This flap closes the wrap of an air-driven rehabilitation glove under the wrist. Measure from the cuff edge and the wrist's centreline: it is sewn to the back panel 38 mm out on the little finger's side, along the 44 mm ahead of the cuff edge, and passes under the wrist 25 mm below that seam. There it overlaps an inner flap that comes from the thumb's side and ends 3 mm past the centreline, and a 32 × 24 mm hook patch, sewn to its inner face from 1 mm on the little finger's side of the centreline to 23 mm on the thumb's side, joins the two. Three palm tabs grip its outer face with hooks. These lie 47 to 64 mm ahead of the cuff edge, from 11 mm on the little finger's side to 33 mm on the thumb's side. Opening the fingers pulls the whole wrap forward with up to 48 N. It touches warm, damp skin; 20,000 are needed a year.

The hooks need a looped face, and the skin needs something soft, so I use 2 mm loop-faced neoprene. It bends one way only, round the heel of the hand, so it can be die cut flat and laid round.

The body is 44 mm wide, as long as its seam, and about 82 mm long. It ends 33 mm past the centreline. That gives 36 mm of overlap for a patch 24 mm long. The wrap can be drawn tighter, but let out only 2 mm: beyond that the patch passes the inner flap's end and bares its hooks to the skin. To let it out 8 mm for a larger wrist, the patch must be sewn 6 mm further from the seam and this flap made 8 mm longer: the palm hooks already reach its free end, which would otherwise draw back from under them and bare them to the palm.

The palm hooks lie ahead of the body. A tongue 49 mm wide reaches out to 67 mm from the cuff edge, 3 mm beyond the furthest hook. Widening the whole flap instead would carry cloth round the side of the palm, where nothing needs it. The tongue's two front corners are rounded to 6 mm, and a row of stitches runs 3 mm inside the free edges.

The model, in OpenSCAD:

```openscad
// Closing flap. It runs from the seam at the little finger under the wrist; its tongue, toward the palm, takes the tabs.
//
// The origin is on the seam, midway along it and midway through the cloth: x points down, y toward the fingers, z toward the thumb.
// The cuff edge is at y = -22, and the wrist's centreline at z = 37.
// CUFF_X, FLAP_FRONT and FLAP_TONGUE are measured toward the cuff from a line 73 mm ahead of its edge.

$fn = 96;

SEAM_LINE = [0.8, 0.15];  // width of a row of stitches, and how deep it draws the neoprene in
CLOTH = 2;
CUFF_X = 73;
SEAM_Z = -13;
WRIST = 38;
PALM_Z = -38;
HEEL_R = 18;
HEEL_ANGLE = 42;
FLAP_FRONT = 29;
FLAP_END = 33;
FLAP_TONGUE = 6;
FLAP_CORNER = 6;
TONGUE_TURN = 18;  // degrees that the tongue reaches round the heel of the hand, under the little tab's hook
HEM = 3;

PALM_R = (SEAM_Z - PALM_Z - HEEL_R * sin(HEEL_ANGLE)) / (1 - sin(HEEL_ANGLE));
PALM_FLAT = WRIST - HEEL_R - (PALM_R - HEEL_R) * cos(HEEL_ANGLE);  // how far the flat under the wrist reaches toward the little finger
FLAP_W = CUFF_X - FLAP_FRONT;

// Centres of the two bends, in x and z
HEEL_CENTRE = [0, HEEL_R - CLOTH / 2];
PALM_CENTRE = HEEL_CENTRE + (HEEL_R - PALM_R) * [sin(HEEL_ANGLE), -cos(HEEL_ANGLE)];
FLAP_TOP = PALM_CENTRE[1] + PALM_FLAT + FLAP_END;

eps = 0.01;
REACH = 40;  // cutters this long clear the whole bend

// The point in x and z where the flap has turned so many degrees, so far outside its outer face.
function bend(turn, out) =
    let (along = [sin(turn), -cos(turn)])
    turn < HEEL_ANGLE ? HEEL_CENTRE + (HEEL_R + out) * along
                      : PALM_CENTRE + (PALM_R + out) * along;

// The edge of a band round the two bends and up the flat; its middle is so far outside the flap's outer face.
module band_section(inset, out, thickness, first_turn) {
    outer = out + thickness / 2;
    inner = out - thickness / 2;
    polygon(concat(
        [for (turn = [first_turn : 90]) bend(turn, outer)],
        [for (side = [outer, inner]) [bend(90, side)[0], FLAP_TOP - inset]],
        [for (turn = [90 : -1 : first_turn]) bend(turn, inner)]
    ));
}

// What rounding takes off a corner at the origin, with the cloth toward +x and -y.
module corner(r) {
    difference() {
        translate([-eps, -r]) square(r + eps);
        translate([r, -r]) circle(r);
    }
}

// What lies so far inside the closing flap's free edges; its middle is so far outside the flap's outer face.
module flap_layer(inset, out, thickness, first_turn = 0) {
    side = FLAP_W / 2 - inset;
    reach = FLAP_W / 2 + FLAP_FRONT - FLAP_TONGUE - inset;
    tongue_turn = 90 - TONGUE_TURN + inset / PALM_R * 180 / PI;
    start = bend(tongue_turn, 0);

    difference() {
        translate([0, reach, 0])
            rotate([90, 0, 0])
                linear_extrude(reach + side)
                    band_section(inset, out, thickness, first_turn);

        // beside the tongue, and its corner toward the seam
        translate([start[0], 0, start[1]])
            rotate([0, -tongue_turn, 0])
                translate([0, 0, -CLOTH])
                    linear_extrude(REACH) {
                        translate([-REACH, side]) square([REACH, reach - side + eps]);
                        translate([0, reach]) corner(FLAP_CORNER - inset);
                    }

        // the tongue's corner at the free end
        translate([bend(90, 0)[0] + CLOTH, reach, FLAP_TOP - inset])
            rotate([0, -90, 0])
                linear_extrude(3 * CLOTH)
                    mirror([1, 0]) corner(FLAP_CORNER - inset);
    }
}

// The row of stitches along the free edges, open at the seam.
module stitches() {
    width = SEAM_LINE[0];
    depth = SEAM_LINE[1];
    difference() {
        flap_layer(HEM, 0, 2 * depth, first_turn = -1);
        flap_layer(HEM + width, 0, 4 * depth, first_turn = -2);
    }
}

difference() {
    flap_layer(0, -CLOTH / 2, CLOTH);
    stitches();
}
```
